A servo shaft tilts each spray blower up and down by 30°. This part connects the shaft to the blower's duct; we need 80 a year.

The datum is the shaft's axis, with "forward" meaning the way the air blows. The shaft ends in a flat face 36 mm across, with a centring spigot 10 mm in diameter and 2.5 mm high. It has two M4 threads, 13 mm to either side of the axis, across the duct.

The duct is 104 mm across and its axis lies 66 mm in front of that face. Its foot leaves 3 mm for this part and has two M5 bolt holes, 18 mm forward and 73 mm to either side.

A fixed 5 mm pin stands 22.5 mm forward of the axis when the blower is level, and reaches 2.5 mm past the shaft's face. The blower must stop against it just past 30° each way, even when the servo stalls at 3.5 N m. The blower weighs under 1 kg. Chemical mist is constant.

Shaft face and duct foot are parallel and 3 mm apart, so the bracket can be a flat plate. Laser-cut 5052, 3 mm thick, needs no bending and resists the wet.

The middle is 100 mm wide, to back the duct's foot. Ears extend it to 172 mm and put the M5 bolts outside the barrel, where a spanner reaches them. Corners are rounded to 5 mm.

A 10.2 mm hole centres the plate on the spigot, and two 4.5 mm holes take the M4 screws.

The stop costs no extra part. A curved slot, 6 mm wide, runs 33° each way at a radius of 22.5 mm. With the pin's clearance, it stops the blower at about 34°. The slot begins at 19.5 mm, so the shaft's face stays fully backed.

A stalled servo presses the pin with 3.5 / 0.0225 = 156 N. On 2.5 × 5 mm of edge that is 12 MPa.

CAD program (build123d, mm):

```python
"""Blower bracket."""

from build123d import *

SIDES = (1, -1)  # left, right
CLEAR = {3: 3.4, 4: 4.5, 5: 5.5, 6: 6.6, 8: 9, 10: 10.5}  # clearance holes
AIM = 30
AIM_PILOT = 10
AIM_SCREW = 13
BLOWER_T = 3
AIM_CIRCLE = 45
AIM_PIN, AIM_STOP = (5, 16), AIM + 3  # a pin in the housing meets the ends of a slot in the bracket
DUCT_D = 100
SADDLE, EAR_Y, EAR_Z, EAR_BOLT = (-24, 35), 86, 2, (73, 18)


def rounded(corners, radius, plane=Plane.XY):
    with BuildSketch(plane) as outline:
        Polygon(*corners, align=None)
        fillet(outline.vertices(), radius)
    return outline.sketch


def ear_outline(plane):
    """The outline that bracket and duct foot share: along the duct, then across it."""
    half = DUCT_D / 2
    return rounded([(SADDLE[0], -half), (EAR_Z, -half), (EAR_Z, -EAR_Y), (SADDLE[1], -EAR_Y), (SADDLE[1], EAR_Y), (EAR_Z, EAR_Y), (EAR_Z, half), (SADDLE[0], half)], 5, plane)


with BuildPart() as bracket:
    extrude(ear_outline(Plane.XY), BLOWER_T, dir=(0, 0, 1))
    Hole(AIM_PILOT / 2 + 0.1)
    with BuildSketch():
        with BuildLine() as sweep:
            CenterArc((0, 0), AIM_CIRCLE / 2, -AIM_STOP, 2 * AIM_STOP)
        SlotArc(sweep.wire(), AIM_PIN[0] + 1)
    extrude(amount=BLOWER_T, mode=Mode.SUBTRACT)
    with GridLocations(0, 2 * AIM_SCREW, 1, 2):
        Hole(CLEAR[4] / 2)
    with Locations(*[(EAR_BOLT[1], s * EAR_BOLT[0]) for s in SIDES]):
        Hole(CLEAR[5] / 2)

result = bracket.part
```
